This part closes the underside of a pool-floor robot and lets 25 m³/h of dirty water in. 3,000 a year.

Datum: x aft from midway between the axles, y from the middle, z from the floor.
- The chassis underside is flat at z = 34. Tapping screws of 4.2 enter it at x = -108, 0 and 108, y = ±168, and at (20, 0) and (150, 0). A moulding stub stands at (-5, 0).
- Two funnels open in it, x = 19 to 145, |y| = 24 to 149.
- A soft valve sheet 1.5 thick lies under each funnel: x = 7 to 85, |y| = 27 to 145. It has two 4 mm holes at x = 13, |y| = 51 and 121, and hinges upward at x = 21. Shut, it holds back 270 mm of water.
- Soft skirts 2 thick lie along |y| = 160 to 182, x = ±118. Their outer edges, from |y| = 179.6, hang down to z = 6, so the plate must end inside them.
- Behind, the chassis wall starts at x = 164, bulges to 204 in the middle and leans aft.
- A brush roller of radius 42.5 turns behind that, across the whole width. Its middle is at x = 260, z = 42.5, and can drop to x = 256, z = 31.

Keep rigid parts at least 25 above the floor.

One flat ABS moulding, 4 mm thick, does three jobs: it forms the inlets, clamps the soft parts and ends the underside.

- **Inlets:** each side has five windows, about 18.5 × 55 at the valve. The bars between them carry the shut valve. The ten windows together give about 0.010 m², so 25 m³/h enters at 0.7 m/s. Their sides flare 20° toward the floor.
- **Clamping:** the valve's recess is 1.2 deep for a 1.5 sheet, and the skirt's 1.7 for 2, so both stand 0.3 proud. The skirts are nipped by that at their screws. The valve's root lies between screws 169 apart: nipping its 14 cm² by 0.3 takes over 500 N, but the plate bows as far at about 40 N, so the sheet is hardly nipped. Two 4 mm pegs in each valve recess locate the sheet and hold it; with the plate bowed by 0.3 they still reach 1.2 into it.
- **Fit:** a shallow pocket clears the chassis' moulding stub, so the plate lies flat. Behind, it turns up into a shelf that ends about 4 short of the roller at its lowest. The shelf has a notch for the bulge, which reaches x = 204 at z = 34, where the shelf's underside is only at 199. Merely cut to follow the bulge, the shelf would be broken right through over the middle 80 mm, and a strip of some 20 mm² in section would be left, held only at its ends. So between y = -60 and 60 the plate stops at x = 192, with an edge 3.7 thick. There the chassis itself ends the underside, 9 short of the roller in the middle and 21 at the notch's ends. Beyond the notch the shelf keeps at least 3.4 of its 4 mm.

The underside is at z = 30; screw heads still leave about 26.

The part in build123d (millimetres):

```python
"""Intake plate. It shuts the funnels from below, traps the valves and skirts, and ends in a shelf behind the chassis."""

import math
from build123d import *

DEEP_DRAFT = 0.6
WALL = 4.0
GATE_RELIEF = 1  # the depth of a pocket that takes the stub of a neighbour's gate
FLOOR_PLANE = Plane.XY
SIDE_PLANE = Plane.XZ
SIDES = (-1, 1)
TUB_Z, LEAN_Z, DECK_Z = 34, 215, 240
TUB_HALF = 184
TUB_FRONT = -210
TUB_CORNER = -204
TUB_REAR = 164
TUB_LEAN = 36
BULGE = 80
BULGE_R = 150
TUB_GATE, TUB_GATE_POCKET = (-5, 0), 10
PLATE_X = (-118, 208)
PLATE_SCREWS = [(x, side * 168) for x in (-108, 0, 108) for side in SIDES] + [(20, 0), (150, 0)]
SKIRT_OUT = 182
SKIRT_HALF = 118
INTAKE_X = (26, 80)
INTAKE_OUT = (32, 140)
INTAKE_WINDOWS, INTAKE_BAR = 5, 5  # the bars carry the shut valve, and stop what would wedge further in
PLATE_Z = TUB_Z - WALL
FLAP_RECESS = 1.2
SKIRT_RECESS = 1.7
SKIRT_IN = 160
FLAP_X = (INTAKE_X[0] - 19, INTAKE_X[1] + 5)
FLAP_OUT = sum(INTAKE_OUT) / 2
FLAP_PEGS = [(FLAP_X[0] + 6, y) for y in (-35, 35)]
SHELF = [(TUB_REAR + 30, PLATE_Z, 14), (PLATE_X[1] + 4, PLATE_Z + 14, 0), (PLATE_X[1] + 1, PLATE_Z + 16.6, 0), (TUB_REAR + 28.5, TUB_Z, 10), (PLATE_X[0], TUB_Z, 0), (PLATE_X[0], PLATE_Z, 0)]
SHELF_NOTCH_X, SHELF_NOTCH_HALF = 192, 60  # under the bulge, which would leave only a thin strip of the shelf
CLEAR = 4.6


def slope(degrees):
    return math.tan(math.radians(degrees))


def outline(corners, grow=0.0):
    """A closed wire through corners (u, v, radius) that run counter-clockwise, moved outward by grow."""
    spots, runs = [Vector(u, v) for u, v, _ in corners], []
    for k, spot in enumerate(spots):
        a, b = (spot - spots[k - 1]).normalized(), (spots[(k + 1) % len(spots)] - spot).normalized()
        turn = math.atan2(a.cross(b).Z, a.dot(b))
        mitre = Vector(a.Y + b.Y, -a.X - b.X).normalized()
        spot += mitre * (grow / math.cos(turn / 2))
        radius = max(corners[k][2] + math.copysign(1, turn) * grow, 0.4) if corners[k][2] else 0
        back = radius * abs(math.tan(turn / 2))
        runs.append((spot - a * back, spot - mitre * math.copysign(radius / math.cos(turn / 2) - radius, turn), spot + b * back))
    edges = []
    for k, (start, middle, end) in enumerate(runs):
        edges.append(Edge.make_line(runs[k - 1][2], start))
        if corners[k][2]:
            edges.append(Edge.make_three_point_arc(start, middle, end))
    return Wire(edges)


def oblong(u0, u1, v0, v1, radius=0):
    u0, u1, v0, v1 = *sorted((u0, u1)), *sorted((v0, v1))
    return [(u0, v0, radius), (u1, v0, radius), (u1, v1, radius), (u0, v1, radius)]


def plan(half):
    """The corners of one side in plan, and their mirror image."""
    return half + [(u, -v, r) for u, v, r in half[::-1] if v]


def stack(corners, levels, plane=FLOOR_PLANE, grow=0.0):
    """The outline lofted through levels (height, growth)."""
    return Solid.make_loft([plane.offset(height) * outline(corners, grow + more) for height, more in levels], ruled=True)


def slab(corners, start, end, plane=FLOOR_PLANE, grow=0.0, draft=0.0, edge=0.0):
    """The outline extruded from start to end; it narrows by draft on the way, and its far edge is rounded."""
    if draft:
        solid = stack(corners, [(start, 0), (end, -slope(draft) * abs(end - start))], plane, grow)
    else:
        solid = Solid.extrude(Face(plane.offset(start) * outline(corners, grow)), plane.z_dir * (end - start))
    return solid.fillet(edge, solid.faces().sort_by(Axis(plane.origin, plane.z_dir * (end - start)))[-1].edges()) if edge else solid


def peg(d, start, end, draft=0.0, at=(0, 0), plane=FLOOR_PLANE):
    """A round boss or pin, d across at its end and wider by draft toward its start."""
    foot = Plane(plane.from_local_coords((*at, start)), plane.x_dir, plane.z_dir * math.copysign(1, end - start))
    length = abs(end - start)
    return Solid.make_cone(d / 2 + length * slope(draft), d / 2, length, foot) if draft else Solid.make_cylinder(d / 2, length, foot)


def gate_pocket(d, face, at):
    """In a face that looks up, under the gate of the piece that lies on it."""
    return peg(d, face + 1, face - GATE_RELIEF, 45, at)


def tub_wall(z):
    """How far the chassis' outside has grown by its draft at that height."""
    return (z - TUB_Z) * slope(DEEP_DRAFT)


def tub_outline(z):
    rear = TUB_REAR + TUB_LEAN * min((z - TUB_Z) / (LEAN_Z - TUB_Z), 1)
    return plan([(rear + BULGE, 0, BULGE_R), (rear, 103, 14), (rear, TUB_HALF, 8), (TUB_CORNER, TUB_HALF, 10), (TUB_FRONT, 130, 40)])


def tub_body(depth=0.0, past=0.0):
    return Solid.make_loft([Pos(0, 0, z) * outline(tub_outline(z), tub_wall(z) - depth) for z in (TUB_Z + depth, LEAN_Z, DECK_Z + past)], ruled=True)


def tub_room():
    """Where the shelf gives way to the chassis' bulge."""
    return Pos(0.5, 0, 0.01) * tub_body() & slab(oblong(180, 260, -120, 120), TUB_Z - 5, TUB_Z + 30)


pitch = (INTAKE_OUT[1] - INTAKE_OUT[0] + INTAKE_BAR) / INTAKE_WINDOWS
windows = [INTAKE_OUT[0] + k * pitch for k in range(INTAKE_WINDOWS)]
with BuildPart() as plate:
    add(slab(SHELF, -SKIRT_OUT + 3, SKIRT_OUT - 3, SIDE_PLANE))
    add([tub_room(), gate_pocket(TUB_GATE_POCKET, TUB_Z, TUB_GATE)], mode=Mode.SUBTRACT)
    add(slab(oblong(SHELF_NOTCH_X, 260, -SHELF_NOTCH_HALF, SHELF_NOTCH_HALF, 4), TUB_Z - 5, TUB_Z + 30), mode=Mode.SUBTRACT)
    for side in SIDES:
        add(slab(oblong(FLAP_X[0] - 0.3, FLAP_X[1] + 1, side * (INTAKE_OUT[0] - 5.3), side * (INTAKE_OUT[1] + 5.3), 3), TUB_Z - FLAP_RECESS, TUB_Z + 1), mode=Mode.SUBTRACT)
        add(slab(oblong(-SKIRT_HALF - 5, SKIRT_HALF + 0.3, side * (SKIRT_IN - 0.3), side * 200), TUB_Z - SKIRT_RECESS, TUB_Z + 1), mode=Mode.SUBTRACT)
        add([slab(oblong(*INTAKE_X, side * out, side * (out + pitch - INTAKE_BAR), 4), TUB_Z, PLATE_Z - 1, draft=-20) for out in windows], mode=Mode.SUBTRACT)
    add([peg(4, PLATE_Z + 1, TUB_Z, 0, (x, y + side * FLAP_OUT)) for x, y in FLAP_PEGS for side in SIDES])
    with Locations(*PLATE_SCREWS):
        Hole(CLEAR / 2)

result = plate.part
```
